- Cross shaft that takes torque from a gear head to a wheel on each side.
- Datum: middle of the head. Tips at −106 and +168; nominal diameter 13 mm.
- Head: bore 13.015 mm from −38 to 38, with 0.5 mm lead-ins and a keyway for a 5 mm key. The drive acts at about 15.
- Wheels: 13 mm bore, 16 mm wide, centred at −69 and +132. Each is held by M5 screws with flat tips under 4 mm across, the first of them at 204° and 310° round from the key.
- Sleeves: 13.5 mm bore, 18 mm outside, loose on the shaft between the head and each wheel; 23 mm long on the − side and 86 mm on the + side.
- Jam: 6.2 N m and 326 N sideways, all at the far wheel. Running: 166 N.
- Wiped with damp cloths; must draw out by hand in service.
- 4,000 a year.

A bare shaft that is wiped damp and must still slide out later should not rust, so it is stainless 303, which also machines well. It is ground to 12.97 mm for a free fit in the bore.

The keyseat is 3 mm deep and 20 mm long, centred at 15. It is the weakest section, with about 146 mm³ left at the worst angle. A jam bends it with 326 × 94.5 × 0.8 = 24.6 N m, giving 168 MPa against a yield of about 190 MPa. Running gives 86 MPa, which reverses at every turn. The keyseat's milled end about doubles that to 172 MPa, still under the fatigue limit of about 240 MPa for 303.

A flat 0.5 mm deep and 12 mm long lies under the first screw of each wheel, and is hidden by the 16 mm hub. It is 4.9 mm wide, so the screw's tip sits fully on it, and any burr there stays below the round. Each wheel's other screw marks the round itself, so that burr must be filed off before the shaft is drawn. Both ends have 0.5 mm chamfers for entry.

The part in FreeCAD (millimetres):

```python
"""Through shaft."""

import FreeCAD as App
import Part
from FreeCAD import Vector

SLIP = 0.03  # the shaft is ground this far under its nominal diameter, within f7
LEAD_IN = 0.5
HALF_WIDTH = 38
BAR_KEY = (5, 20, 3, 2.3, 5)
BAR_KEY_AT = 15
BAR, BAR_FROM, BAR_TO = 13, -106, 168
SHORT_SLEEVE = 23
LONG_SLEEVE = 86
COLLAR_WIDTH = 16
COLLAR_PLACES = [(-HALF_WIDTH - SHORT_SLEEVE - COLLAR_WIDTH, 204), (HALF_WIDTH + LONG_SLEEVE, 310)]  # along the bar, angle of the first set screw from the key
BAR_FLAT_DEPTH, BAR_FLAT_LENGTH = 0.5, 12  # under the first set screw of each wheel, here called a collar


def key_seat(key, diameter, z, side=1):
    """A milled keyseat toward +x (side 1) or -x."""
    x = side * (diameter / 2 - key[2])
    r = key[0] / 2
    end = key[1] / 2
    a = Vector(x, -r, z - end + r)
    b = Vector(x, r, z - end + r)
    c = Vector(x, r, z + end - r)
    d = Vector(x, -r, z + end - r)
    outline = Part.Wire([
        Part.Arc(a, Vector(x, 0, z - end), b).toShape(),
        Part.LineSegment(b, c).toShape(),
        Part.Arc(c, Vector(x, 0, z + end), d).toShape(),
        Part.LineSegment(d, a).toShape(),
    ])
    return Part.Face(outline).extrude(Vector(side * key[0], 0, 0))


shaft = Part.makeCylinder((BAR - SLIP) / 2, BAR_TO - BAR_FROM, Vector(0, 0, BAR_FROM))
shaft = shaft.makeChamfer(LEAD_IN, [e for e in shaft.Edges if isinstance(e.Curve, Part.Circle)])
shaft = shaft.cut(key_seat(BAR_KEY, BAR, BAR_KEY_AT))
for z, angle in COLLAR_PLACES:
    flat = Part.makeBox(
        2 * BAR_FLAT_DEPTH, BAR, BAR_FLAT_LENGTH,
        Vector(BAR / 2 - BAR_FLAT_DEPTH, -BAR / 2, z + (COLLAR_WIDTH - BAR_FLAT_LENGTH) / 2),
    )
    flat.rotate(Vector(0, 0, 0), Vector(0, 0, 1), angle)
    shaft = shaft.cut(flat)

result = shaft
Part.show(result)
```
